This piece receives the station's tongue in a robot mower's nose and holds the contacts. Take the middle of the nose opening as datum and measure depth rearward. The covers leave an opening 152 wide and 38.6 high, with 12 mm corners, in a nose curved to 820 mm in plan. The tongue, 130 x 10, arrives within 1 mm in height and 4 mm sideways, stops 14 deep, and can be pushed with 100 N. Two contact strips, 26 x 8, lie 20 deep from 36 to 62 mm each side, with a 2.2 mm screw at 56 and a solder tail inward. Two 8 mm infrared receivers sit 8 each side, faces 16.5 deep. Chassis bosses for 3.9 mm screws face down at 22 deep, 85 each side, 5 above the middle. The chassis wall is 28.5 deep; four 2.2 mm wires pass before it, above a fork that sweeps 27 below. It is rained on; 30,000 a year.

A funnel with contacts, sensors and wires in 28 mm of depth is a job for one moulding; ASA stands the sun.

- **Parting:** the body is widest 11 mm behind the nose and narrows both ways, so the halves part there without slides.
- **Guiding:** four fins close on the tongue's ends, from 13 mm apart to 11 at the root. They keep the 10 mm tongue within 1 mm of the middle in height.
- **Contacts:** the 2.5 mm back wall has a slot for each solder tail, and a boss behind it gives the small screw thread.
- **Receivers:** each sits in a sleeve inside a raised frame, 33 x 18.
- **Wires:** a shelf runs from the back almost to the chassis wall, leaving about 1 mm, so the wires can't fall into the fork's sweep.
- **Fixing:** two tabs reach back under the chassis bosses. Their slots are open at the tip, so the mould forms them without slides. The screws are tightened before the covers are fitted round the mouth.

The part in build123d (millimetres):

```python
"""Charging mouth.

x is forward, y is left, z is up; the middle of the nose opening lies at (482, 0, 128), and depth runs toward -x.
"""

import math
from collections import namedtuple
from build123d import *

WALL = 3
THIN = 2.5
DRAFT, FINE_DRAFT = 1, 0.6
Screw = namedtuple("Screw", "d pilot clear boss")  # thread-forming screws for plastics, and their holes
LARGE = Screw(3.9, 3.1, 4.4, 8.4)
TINY = Screw(2.2, 1.75, 2.5, 4.8)
NOSE_X = 482
MOUTH_W, MOUTH_H, MOUTH_R, MOUTH_Z = 152, 38, 12, 128
SOCKET_BACK_X, SOCKET_PART_X, SOCKET_TAB_Z = 462, 471, 130
CONTACT_Y = 36
CONTACT_W = 8
CONTACT_HOLE = 20
MOUTH_GUIDE = [(SOCKET_BACK_X - 1, 42, 5.5, 9.2), (477, 70, 6.5, 8.6)]  # at each end: x, inner y, faces above the middle
DOCK_SENSOR_Y, DOCK_SENSOR_D = 8, 8
DOCK_FRAME, DOCK_RIBS = (33, 18), (21.5, 27)  # round the two sensors, and upright beside them
WIRE_SHELF = (-44, 62, 117.3, 119.1)  # y and z of a shelf behind the mouth, which carries its wires past the fork
SHELF_X = 454.2
FLANGE = 11.5
TUB_PLAN = [(454, 100, 45), (395, 154, 60), (-95, 154, 40), (-136, 114, 30), (-144, 0, 300)]
SOCKET_SCREWS_NEAR = [(460, 85)]


def lean(height, draft=DRAFT):
    """How far a drafted wall moves in over that height."""
    return abs(height) * math.tan(math.radians(draft))


def both(*spots):
    """Each spot and its twin on the other side."""
    return [(x, side * y, *rest) for x, y, *rest in spots for side in (1, -1)]


def whole(half):
    """A symmetric outline from its left half."""
    return [*half, *((x, -y, *rest) for x, y, *rest in reversed(half) if y)]


def rect(x0, x1, y0, y1, r=0):
    return [(x0, y0, r), (x1, y0, r), (x1, y1, r), (x0, y1, r)]


def centred(length, width, r=0, at=(0, 0)):
    return rect(at[0] - length / 2, at[0] + length / 2, at[1] - width / 2, at[1] + width / 2, r)


def outline(corners, z=0, inset=0):
    """A closed wire through corners (x, y) or (x, y, radius), counter-clockwise, moved in by inset."""
    points, arcs = [Vector(c[0], c[1], z) for c in corners], []
    for k, corner in enumerate(corners):
        come, go = (points[k] - points[k - 1]).normalized(), (points[(k + 1) % len(points)] - points[k]).normalized()
        turn = math.copysign(1, come.cross(go).Z)
        mitre = Vector(0, 0, 1).cross(come + go) / (1 + come.dot(go))
        tip, r = points[k] + mitre * inset, max(corner[2] - turn * inset, 0.3) if corner[2:] and corner[2] else 0
        reach = r * math.tan(math.acos(come.dot(go)) / 2)
        arcs.append((tip - come * reach, tip + (mitre - mitre.normalized()) * (turn * r), tip + go * reach))
    edges = []
    for (start, middle, end), following in zip(arcs, arcs[1:] + arcs[:1]):
        edges += [Edge.make_three_point_arc(start, middle, end)] if start != end else []
        edges.append(Edge.make_line(end, following[0]))
    return Wire(edges)


def prism(corners, z0, z1, draft=DRAFT, inset=0, on=Plane.XY):
    """The outline at z0, narrowing toward z1 by the draft (widening, if that is negative)."""
    return Solid.make_loft([on * outline(corners, z0, inset), on * outline(corners, z1, inset + lean(z1 - z0, draft))], ruled=True)


def pin(d, z0, z1, at=(0, 0), draft=DRAFT, on=Plane.XY):
    """A round boss or hole, d across at z0, narrowing toward z1 by the draft."""
    plane = Plane(on.from_local_coords((*at[:2], z0)), x_dir=on.x_dir, z_dir=on.z_dir * (z1 - z0))
    return Solid.make_cone(d / 2, d / 2 - lean(z1 - z0, draft), abs(z1 - z0), plane) if draft else Solid.make_cylinder(d / 2, abs(z1 - z0), plane)


def bore(d, z0, z1, at=(0, 0), on=Plane.XY):
    return pin(d, z0, z1, at, 0, on)


def tab(a, b, width, z0, z1):
    """A lug from a to b, round about b."""
    along = Vector(b[0] - a[0], b[1] - a[1])
    end, half = along.length + width / 2, width / 2
    return prism([(0, -half), (end, -half, half - 0.5), (end, half, half - 0.5), (0, half)], z0, z1, on=Plane((*a[:2], 0), x_dir=along, z_dir=(0, 0, 1)))


def cut(*shapes):
    add(list(shapes), mode=Mode.SUBTRACT)


def mouth(inset=0):
    """The charging mouth's outline (y, z), 2 mm narrower at the top than at the foot."""
    half, low, high = MOUTH_W / 2 - inset, MOUTH_Z - MOUTH_H / 2 + inset, MOUTH_Z + MOUTH_H / 2 - inset
    return [(-half, low, MOUTH_R - inset), (half, low, MOUTH_R - inset), (half - 1, high, MOUTH_R - inset), (1 - half, high, MOUTH_R - inset)]


def on_rim(*near):
    """Places for screws on the chassis flange, on both sides."""
    line = outline(whole(TUB_PLAN), 0, -FLANGE / 2 - 0.5)
    return both(*((round(p.X, 1), round(p.Y, 1)) for p in (line.closest_points(Vertex(x, y, 0))[0] for x, y in near)))


SOCKET_SCREWS = on_rim(*SOCKET_SCREWS_NEAR)


def slotted_tab(at, root_x, z, width):
    """A level tab from a wall at root_x, with a slot for a screw that is open at its tip."""
    tip_x = at[0] + math.copysign(4, at[0] - root_x)
    plate = prism(centred(width, WALL, 0, (at[1], z + WALL / 2)), root_x, tip_x, FINE_DRAFT, on=Plane.YZ)
    return plate.cut(tab((2 * tip_x - at[0], at[1]), at, LARGE.clear, z - 1, z + WALL + 1))


def funnel(*rows):
    return Solid.make_loft([Plane.YZ * outline(mouth(inset), x) for x, inset in rows], ruled=True)

def guide(side, level):
    """A fin that leads the dock's tongue in from the corner."""
    ends = [rect(*sorted((side * y, side * 80)), *sorted((MOUTH_Z + level * z, MOUTH_Z + level * top))) for _, y, z, top in MOUTH_GUIDE]
    return Solid.make_loft([Plane.YZ * outline(end, x) for end, (x, *_) in zip(ends, MOUTH_GUIDE)], ruled=True)

back = SOCKET_BACK_X - THIN
with BuildPart() as socket:
    add(funnel((back, 8), (SOCKET_PART_X, 0), (NOSE_X + 2, 0.3)) & bore(1640, 90, 170, (NOSE_X - 0.5 - 820, 0)))
    add([slotted_tab(at, SOCKET_PART_X, SOCKET_TAB_Z, 14) for at in SOCKET_SCREWS])
    add([prism(rect(*sorted((side * 66, side * 79)), SOCKET_TAB_Z + 0.1, SOCKET_TAB_Z + WALL - 0.1), SOCKET_PART_X, back + 1, FINE_DRAFT, on=Plane.YZ) for side in (1, -1)])
    cut(funnel((SOCKET_BACK_X, 10.5), (SOCKET_PART_X + 1, 3.6), (NOSE_X + 3, 2.4)).cut(*(guide(side, level) for side in (1, -1) for level in (1, -1))))
    frame = centred(*DOCK_FRAME, 2, (0, MOUTH_Z))
    add(prism(frame, SOCKET_BACK_X, SOCKET_BACK_X + 4.5, on=Plane.YZ).cut(prism(frame, SOCKET_BACK_X, SOCKET_BACK_X + 4.5, -DRAFT, 1.5, Plane.YZ)))
    add([prism(centred(1.8, MOUTH_H - 18, 0, (side * y, MOUTH_Z)), SOCKET_BACK_X, SOCKET_BACK_X + 3.5, on=Plane.YZ) for y in DOCK_RIBS for side in (1, -1)])
    add(prism(rect(*WIRE_SHELF), back, SHELF_X, on=Plane.YZ))
    for side in (1, -1):
        screw, sensor = (side * (CONTACT_Y + CONTACT_HOLE), MOUTH_Z), (side * DOCK_SENSOR_Y, MOUTH_Z)
        add([pin(TINY.boss, back - 4.5, back, screw, -DRAFT, Plane.YZ), pin(DOCK_SENSOR_D + 3.4, SOCKET_BACK_X, SOCKET_BACK_X + 4, sensor, on=Plane.YZ)])
        cut(pin(TINY.pilot, SOCKET_BACK_X, back - 4.5, screw, FINE_DRAFT, Plane.YZ), pin(DOCK_SENSOR_D + 0.05, SOCKET_BACK_X + 4, back, sensor, -FINE_DRAFT, Plane.YZ))
        cut(prism(centred(2.4, CONTACT_W + 0.6, 0, (side * (CONTACT_Y + 0.9), MOUTH_Z)), back, SOCKET_BACK_X, 0, on=Plane.YZ))

result = socket.part
```
